Two three-jaw grippers sit back to back on a robot wrist, and this part joins them to it. Zero is the grippers' common axis, x toward the wrist; angles start at x, seen from each gripper's own side.

Each gripper has a 30 mm pilot, 3 mm long, and three M5 screws at radius 42 (45°, 165°, 285°) that stand 14 mm out of its base. Each also needs three cylinders with M12 x 1 barrels, 92 mm long, at radius 58 (72°, 192°, 312°), adjustable in height. The wrist offers a shelf from x 50 to 74, 72 mm wide, below a wall at 74. At x 62 it has two M8 screws (y ±26), 16 mm proud, and two 6 mm dowels (y ±12). A valve block on the upper side needs M3 threads at x 54, y ±22.

An 11.7 kg part, centred 172 mm from your mid-plane, is thrown about at 2.7 g. 200 a year.

The thrown part pulls with 11.7 x 9.81 x 2.7 = 310 N, or 53 N·m at the bracket. It tries to rock the foot on the shelf, whose edge is 11.5 mm from the screws: 53 / 0.0115 / 2 = 2.3 kN for each M8, well within its clamp.

A flat plate does the job, milled from 6061 and anodised. It is 24 mm thick. The gripper screws reach 14 mm in from each side, so they would collide if they faced each other. Seen from opposite sides, their patterns are mirrored, and each screw gets a thread of its own. The same holds for the six barrels, which pass right through and set their height in the thread.

A 30 mm bore centres both grippers. The outline is a 136 mm disc with a 72 mm wide foot, which stops 0.5 mm short of the wrist's wall. Two flats, 49 mm from the axis, take off metal where no barrel stands and still leave 4 mm outside the threads. The dowel holes are 6.1 mm.

CAD program (FreeCAD, mm):

```python
"""Gripper bracket."""

import math
import FreeCAD as App
import Part
from FreeCAD import Vector

TOOL_FACE = 50
ADAPTER = 12
TONGUE_LENGTH = 24
TONGUE_SCREWS = 26
TONGUE_DOWELS = 12
GRIPPER_AT = 136  # from the wrist's output face to the gripper's axis
BRACKET_R, BRACKET_FLATS, BRACKET, BRACKET_ROOT = 68, 49, 24, 72
HUB_PILOT_R = 15
HUB_CIRCLE = 42
PUSHER_CIRCLE = 58
PUSHER_WAY = 72
VALVE_SCREWS = (54, 22)


def circle_of(count, r, z, start=0):
    angles = [math.radians(start + 360 * k / count) for k in range(count)]
    return [Vector(r * math.cos(a), r * math.sin(a), z) for a in angles]


ADAPTER_FACE = GRIPPER_AT - TOOL_FACE - ADAPTER
BRACKET_FOOT = ADAPTER_FACE - 0.5


def hub_spots(z):
    return circle_of(3, HUB_CIRCLE, z, 45)


def pusher_spots(z):
    return circle_of(3, PUSHER_CIRCLE, z, PUSHER_WAY)


def valve_spots(z):
    return [Vector(VALVE_SCREWS[0], way * VALVE_SCREWS[1], z) for way in (1, -1)]


def bracket_holes(z):
    """Pairs of spots and the diameter of the through holes there."""
    both = lambda spots: spots + [Vector(spot.x, -spot.y, spot.z) for spot in spots]
    root = lambda apart: both([Vector(ADAPTER_FACE - TONGUE_LENGTH / 2, apart, z)])
    return [(both(hub_spots(z)), 5), (both(pusher_spots(z)), 12), (valve_spots(z), 3),
            (root(TONGUE_SCREWS), 8), (root(TONGUE_DOWELS), 6.1)]


bottom = -BRACKET / 2

piece = Part.makeCylinder(BRACKET_R, BRACKET, Vector(0, 0, bottom))
for angle in (120, 240):
    flat = Part.makeBox(BRACKET_R, 2 * BRACKET_R, BRACKET, Vector(BRACKET_FLATS, -BRACKET_R, bottom))
    piece = piece.cut(flat.rotated(Vector(0, 0, 0), Vector(0, 0, 1), angle))
root_block = Part.makeBox(BRACKET_FOOT, BRACKET_ROOT, BRACKET, Vector(0, -BRACKET_ROOT / 2, bottom))
piece = piece.fuse(root_block).removeSplitter()

corners = [e for e in piece.Edges
           if e.BoundBox.ZLength > BRACKET / 2 and e.CenterOfMass.x < BRACKET_R - 0.01]
piece = piece.makeFillet(10, corners)

cutters = [Part.makeCylinder(HUB_PILOT_R, BRACKET + 2, Vector(0, 0, bottom - 1))]
for spots, d in bracket_holes(bottom - 1):
    cutters += [Part.makeCylinder(d / 2, BRACKET + 2, spot) for spot in spots]

result = piece.cut(cutters)
Part.show(result)
```
